This flat piece is the floor of a survey quadcopter's centre frame; 100 a year, outdoors. From the aircraft's centre, x forward (r, s: along and across each 45° arm), mm, M3 unless given:
- shell inside: lobes end at r 128.5, 35.6 wide, widening inward by 12° a side; waists 62.5 out; nose x 79.5
- arm bolts r 92 and 122; 8 mm post r 112; cover screws r 95, s ±20; 20×3 air slots r 113, s ±14.5
- posts (72,±18), (30,±39), (-63,±28); rails (±32,±55), (-66,±37)
- battery well 80.4×92.4 at (-17.5,0), strap gap 27×100 there, latch gap 11×26 at (21.2,0)
- plug 16×8.2 at (45,26), M2.5 ±12.5 in x; radio fins 28×19 at (45,-15), screws ±14 both ways
- 7 mm button (53,-41); sounder (46,39); leads 9 mm (70,0) and 8 mm (40.5,-54)

A hard landing bends the frame by up to 40 N m fore and aft, shared with a second plate 22 mm above.

Everything here is a hole through one flat face, so I rout it from 2 mm glass-epoxy laminate (FR4) in one setting, with no tooling. The glass soon blunts steel, so the cutter is carbide, and the dust is drawn off. The laminate doesn't conduct, which suits a floor with a battery plug and leads through it.

The battery opening decides the strength. Beside the strap's gap about 12 mm of plate is left on each side. The 40 N m becomes 40,000 / 22 = 1,800 N in this plate, over two strips of 12 × 2 mm: about 38 MPa on average, of the 70 or so that phenolic stands in tension. But the 1.5 mm corners of the strap's gap raise it about 2.2 times there, to 84 MPa. Without help from the rails, a phenolic plate is a fifth over and can crack at these corners. That is why I chose glass-epoxy, which stands 240 MPa or so, nearly three times the stress there. At about 63 g the plate is a third heavier than in phenolic.

The outline follows the shell 0.7 mm inside its wall. The well gets 0.3 mm of air all round, and the opening's corners a 1.5 mm radius or more for the cutter.

Arm bolts have close 3.2 mm holes, because they place the arms. The other M3 screws have 3.4 mm, to take up scatter between the many pieces that share them. The sounder gets one 3.4 mm hole to let its tone out.

The model, in FreeCAD:

```python
"""Lower plate, routed from glass-epoxy laminate (FR4)."""

import math
import FreeCAD as App
import Part
from FreeCAD import Vector

ARM_ANGLES = (315, 135, 45, 225)  # from the nose: front right, rear left, front left, rear right
M25_CLEAR = 2.9
M3_CLOSE = 3.2
M3_CLEAR = 3.4
EDGE_R = 1.5  # corners of routed plates
FINS, FIN_T, FIN_GAP = 7, 1, 2  # of the radio
FINS_W = FINS * FIN_T + (FINS - 1) * FIN_GAP
ROOT_BOLTS = (92, 122)
PLATE_T, PLATE_INSET = 2, 2.2
NOSE_POSTS = [(72, side * 18) for side in (1, -1)]
FRONT_POSTS, REAR_POSTS, TAIL_SCREWS = ([(x, side * y) for side in (1, -1)] for x, y in ((30, 39), (-63, 28), (-66, 37)))
BAY_POSTS = FRONT_POSTS + REAR_POSTS
POSTS = NOSE_POSTS + BAY_POSTS
RAIL_Y = 55
RAIL_W = 10
RAIL_SCREW = 32
RAIL_SCREWS = [(x * RAIL_SCREW, y * RAIL_Y) for x in (1, -1) for y in (1, -1)] + TAIL_SCREWS
LOBE_R, LOBE_HALF, LOBE_FLARE, LOBE_CORNER = 130, 19, 12, 4
WAIST_BLEND = 50
NOSE_X = 81
NOSE_BLEND = 6
BOSS_R = 95
BOSS_Y = 20
VENT_R, VENT_Y, VENT_L, VENT_W = 113, 14.5, 20, 3  # air outlets under each lobe
LEG_R = 112
POST_HOLE = 8.4
VIDEO_WAY_X = 70
VIDEO_WAY_D = 9
POD_X = 29
POD_Y = -54
POD_RAKE = 8
COMPASS_WAY, COMPASS_WAY_D = (POD_X + POD_RAKE + 3.5, POD_Y), 8  # passes the JST GH plugs, four poles, that go to the autopilot
PACK_X = -17.5
PACK_L = 76
PACK_W = 88
PACK_CORNER = 2
BAY_PLAY = 0.7
BAY_WALL = 1.5
WELL_L, WELL_W, WELL_CORNER = PACK_L + 2 * BAY_PLAY, PACK_W + 2 * BAY_PLAY, PACK_CORNER + BAY_PLAY
BAY_L, BAY_W = WELL_L + 2 * BAY_WALL, WELL_W + 2 * BAY_WALL
CATCH_X = PACK_X + WELL_L / 2
CATCH_W = 24
CATCH_ROOM = 5.5
STRAP_WAY = 27
SOCKET_X = 45
SOCKET_Y = 26
SOCKET_L = 16
SOCKET_W = 8.2
SOCKET_SCREW = 12.5
RADIO_X = 45
RADIO_Y = -15
RADIO_FIN_L = 28
RADIO_SCREWS = [(x * 14, y * 14) for x in (1, -1) for y in (1, -1)]
BUTTON_X = 53
BUTTON_Y = -41
BUTTON_HOLE = 7.2
BUZZER_X = 46
BUZZER_Y = 39


def turned(x, y, angle):
    """A point of an arm, in the body's coordinates."""
    c, s = math.cos(math.radians(angle)), math.sin(math.radians(angle))
    return x * c - y * s, x * s + y * c


def on_arms(*points):
    """The same places on all four arms, each turned with its arm."""
    return [turned(*point, angle) for angle in ARM_ANGLES for point in points]


BOSSES = on_arms((BOSS_R, BOSS_Y), (BOSS_R, -BOSS_Y))


def prism(edges):
    """A closed outline, as thick as the plate."""
    return Part.Face(Part.Wire(edges)).extrude(Vector(0, 0, PLATE_T))


def rounded(corners):
    """A polygon as thick as the plate, from its corners (point, radius)."""
    points = [Vector(*point, 0) for point, _ in corners]
    arcs = []
    for i, (_, radius) in enumerate(corners):
        p = points[i]
        u = (points[i - 1] - p).normalize()
        v = (points[(i + 1) % len(points)] - p).normalize()
        half = u.getAngle(v) / 2
        reach = radius / math.tan(half)
        middle = p + (u + v).normalize() * (radius / math.sin(half) - radius)
        arcs.append((p + u * reach, middle, p + v * reach))
    edges = []
    for i, arc in enumerate(arcs):
        edges.append(Part.Arc(*arc).toShape())
        edges.append(Part.LineSegment(arc[2], arcs[(i + 1) % len(arcs)][0]).toShape())
    return prism(edges)


def rounded_box(x, y, length, width, radius):
    """A rectangle with round corners, centred on x, y."""
    signs = ((-1, -1), (1, -1), (1, 1), (-1, 1))
    return rounded([((x + i * length / 2, y + j * width / 2), radius) for i, j in signs])


def slot(x, y, length, width):
    """A slot along x with round ends, centred on x, y."""
    r = width / 2
    a = length / 2 - r
    return prism([
        Part.LineSegment(Vector(x - a, y - r, 0), Vector(x + a, y - r, 0)).toShape(),
        Part.Arc(Vector(x + a, y - r, 0), Vector(x + a + r, y, 0), Vector(x + a, y + r, 0)).toShape(),
        Part.LineSegment(Vector(x + a, y + r, 0), Vector(x - a, y + r, 0)).toShape(),
        Part.Arc(Vector(x - a, y + r, 0), Vector(x - a - r, y, 0), Vector(x - a, y - r, 0)).toShape(),
    ])


def holes(points, diameter):
    """Round holes through the plate."""
    return [Part.makeCylinder(diameter / 2, PLATE_T + 2, Vector(x, y, -1)) for x, y in points]


VENTS = [slot(VENT_R, side * VENT_Y, VENT_L, VENT_W).rotated(Vector(0, 0, 0), Vector(0, 0, 1), angle)
         for angle in ARM_ANGLES for side in (1, -1)]


def plan(inset=0.0):
    """The shell from above: four flaring lobes, round waists and a flat nose."""
    flare = math.tan(math.radians(LOBE_FLARE))
    half = LOBE_HALF - inset * math.hypot(1, flare) + flare * LOBE_R  # where a lobe's side would cross the centre
    end, nose = LOBE_R - inset, NOSE_X - inset
    waist, cheek = half / (1 + flare), (nose * math.sqrt(2) - half) / (1 - flare)
    corners = []
    for angle in sorted(ARM_ANGLES):
        corners += [(turned(end, side * (half - flare * end), angle), LOBE_CORNER - inset) for side in (-1, 1)]
        if angle != 315:
            corners.append((turned(waist, waist, angle), WAIST_BLEND + inset))
    cheeks = [turned(cheek, half - flare * cheek, 315), turned(cheek, flare * cheek - half, 45)]
    corners += [(point, NOSE_BLEND + inset) for point in cheeks]
    return rounded(corners)


def bay_notches():
    """Room for the strap to pass between bay and side rails, and for the catch to swing."""
    return [
        rounded_box(PACK_X, 0, STRAP_WAY, 2 * RAIL_Y - RAIL_W, EDGE_R),
        rounded_box(CATCH_X, 0, 2 * CATCH_ROOM, CATCH_W + 2, EDGE_R),
    ]


def bay_opening():
    """What the bay needs of the plates."""
    opening = rounded_box(PACK_X, 0, BAY_L + 0.6, BAY_W + 0.6, WELL_CORNER + BAY_WALL)
    return opening.multiFuse(bay_notches()).removeSplitter()


plate = plan(PLATE_INSET).cut(bay_opening())

cuts = [rounded_box(SOCKET_X, SOCKET_Y, SOCKET_L + 1, SOCKET_W + 1, EDGE_R)]
cuts.append(rounded_box(RADIO_X, RADIO_Y, RADIO_FIN_L + 1.5, FINS_W + 1.5, EDGE_R))  # the radio's fins stand through it
cuts += VENTS
cuts += holes(on_arms(*[(r, 0) for r in ROOT_BOLTS]), M3_CLOSE)
cuts += holes(BOSSES + POSTS + RAIL_SCREWS, M3_CLEAR)
cuts += holes([(RADIO_X + x, RADIO_Y + y) for x, y in RADIO_SCREWS], M3_CLEAR)
cuts += holes(on_arms((LEG_R, 0)), POST_HOLE)
cuts += holes([(SOCKET_X - SOCKET_SCREW, SOCKET_Y), (SOCKET_X + SOCKET_SCREW, SOCKET_Y)], M25_CLEAR)
cuts += holes([(BUTTON_X, BUTTON_Y)], BUTTON_HOLE)
cuts += holes([(BUZZER_X, BUZZER_Y)], M3_CLEAR)  # lets the sound out
cuts += holes([(VIDEO_WAY_X, 0)], VIDEO_WAY_D)
cuts += holes([COMPASS_WAY], COMPASS_WAY_D)

result = plate.cut(cuts).removeSplitter()
Part.show(result)
```
